On a forklift whose mast rolls back and forth, this part joins the mast's two upright cheeks at the rear and is what meets the end stops when the mast comes home. The cheeks' inner faces are at x ±265 from the centreline, a base plate's top is at z 95 above the ground, and the rear face belongs at y 595 from the truck's rear; two 30 mm buffers press on it at x ±200, z 175, with up to 5 kN each, and an inductive switch looks at it from 2 mm away at x 250, z 215. Cross plates of the lifting mast slide up and down in front, from y 615 on. The maker builds 150 a year, one for each truck.

A plain plate is enough: 530 x 160 mm, 12 thick, laser-cut from S355 and welded to both cheeks and to the base.

The buffers press 65 mm from the cheeks. Taken as a beam between the cheeks alone, the plate is bent by 5 kN x 65 mm = 0.33 kN m, which gives 85 MPa; the weld along the base lowers that further. The front face then lies at y 607, 8 mm clear of the sliding cross plates.

The height of 160 mm brings the top edge to z 255, 40 above the switch's axis. So the same flat steel face serves as buffer plate and switch target, and no separate target has to be fitted.

The part in FreeCAD (millimetres):

```python
"""Reach tie. Its rear face is at y = 0 and its lower edge at z = 0; on the truck these lie at y 595 and z 95."""

import FreeCAD as App
import Part
from FreeCAD import Vector

plate_t = 12
mast_x = 265
beam = 160

tie = Part.makeBox(2 * mast_x, plate_t, beam, Vector(-mast_x, 0, 0))

result = tie
Part.show(result)
```
